Small coils sweep the electron beam in our evaporator. They sit in a steel can beside the beam, and their leads must come out sideways without meeting metal vapour or stray electrons. Please design the outlet that closes the can's side bore and guides the leads away.

The bore is 16 mm across, and its mouth lies 18 mm from the beam's plane. Inside, the coil's core ends 4 mm behind the mouth, and wires leave its face up to 6.3 mm off the axis. Keep the leads covered until they are past the magnet's pole plates, whose outer faces are 48 mm from the beam's plane. The plates end 11 mm to one side of the bore's axis, and a deck lies 17 mm above it.

The four leads make a bundle 3 mm across and wear a sleeve. A tug on them must not reach the windings. The part must not disturb the coils' magnetic field. It stays in high vacuum. Twenty a year are needed.

One turned tube does three jobs here: it plugs the bore, covers the leads and holds them. It is stainless 304, which is practically non-magnetic and so leaves the sweep field alone.

A spigot of 16.03 mm presses into the 16 mm bore. It is 3.5 mm long, so it stops 0.5 mm short of the core. Its inside flares from the 8 mm bore to 13 mm, which takes in wires that start 6.3 mm off the axis and leads them past no sharp step.

From the can's face the tube runs 41 mm. Its end is then 18 + 41 = 59 mm from the beam's plane, 11 mm beyond the pole plates. At 20 mm outside diameter it stays 7 mm below the deck and passes the edge of the pole plate with 1 mm to spare.

Two M4 threads, 18 mm apart on one side, take set screws that grip the sleeve, so a pull ends there. The wall is 6 mm thick. With the 3 mm bundle against the far side of the 8 mm bore, a screw must reach up to 8 - 3 = 5 mm past the wall, less what the sleeve fills. A 6 mm screw could be left with 1 mm of thread, so the screws must be 10 mm long, which keeps about 5 mm.

The part in build123d (millimetres):

```python
"""Coil lead tube."""

from functools import cache
from math import radians, sin, tan
from build123d import *

UP = (0, 0, 1)
LEFT = (-1, 0, 0)
RIGHT = (1, 0, 0)
CUT = Mode.SUBTRACT
LEAD_TUBE_L = 41
LEAD_SCREW_ZS = (13, 31)
BOBBIN_D = 16


def at(x=0, y=0, z=0, way=UP, turn=0):
    """A place whose z points along way and, where way is level, whose y points up; then turned about its z."""
    across = Vector(UP).cross(Vector(way))
    return Location(Plane((x, y, z), x_dir=across if across.length > 1e-9 else RIGHT, z_dir=way)) * Rot(0, 0, turn)


def grid(xs, ys, zs):
    return [(x, y, z) for x in xs for y in ys for z in zs]


def outline(corners):
    """A sketch through corners (x, y) or (x, y, radius)."""
    stations = []
    for k, corner in enumerate(corners):
        here, r = Vector(corner[:2]), corner[2] if len(corner) > 2 else 0
        back, on = ((Vector(other[:2]) - here).normalized() for other in (corners[k - 1], corners[(k + 1) % len(corners)]))
        half = radians(back.get_angle(on)) / 2
        stations.append([here + back * (r / tan(half)), here + (back + on).normalized() * (r / sin(half) - r), here + on * (r / tan(half))] if r else [here])
    with BuildSketch() as sketch:
        with BuildLine():
            for before, station in zip(stations[-1:] + stations, stations):
                if (station[0] - before[-1]).length > 1e-6:
                    Line(before[-1], station[0])
                if len(station) == 3:
                    ThreePointArc(*station)
        make_face()
    return sketch.sketch


def lathe(profile, place=Location(), mode=Mode.ADD, arc=360):
    """Revolves corners (r, z) about the z of place."""
    revolve(place * Rot(90, 0, 0) * outline(profile), axis=Axis(place.position, Plane(place).z_dir), revolution_arc=arc, mode=mode)


def rod(d, starts, length, way=UP, mode=Mode.ADD):
    with Locations(*[at(*start, way) for start in (starts if isinstance(starts, list) else [starts])]):
        Cylinder(d / 2, length, align=(Align.CENTER, Align.CENTER, Align.MIN), mode=mode)


def drill(d, starts, depth, way=UP):
    rod(d, starts, depth, way, CUT)


@cache
def make_coil_lead_tube():
    """Closes the can's side bore; its two screws grip the sleeve of the leads.

    z = 0 lies on the can's face, and z runs outward along the bore's axis; the pole plates lie toward +x and the deck toward +y.
    """
    r = BOBBIN_D / 2 + 0.015
    with BuildPart() as piece:
        lathe([(6.5, -3.5), (r - 0.4, -3.5), (r, -3), (r, 0), (10, 0), (10, LEAD_TUBE_L), (4, LEAD_TUBE_L), (4, 0)])
        drill(4, grid([0], [0], LEAD_SCREW_ZS), 10, LEFT)
    return piece.part


result = make_coil_lead_tube()
```
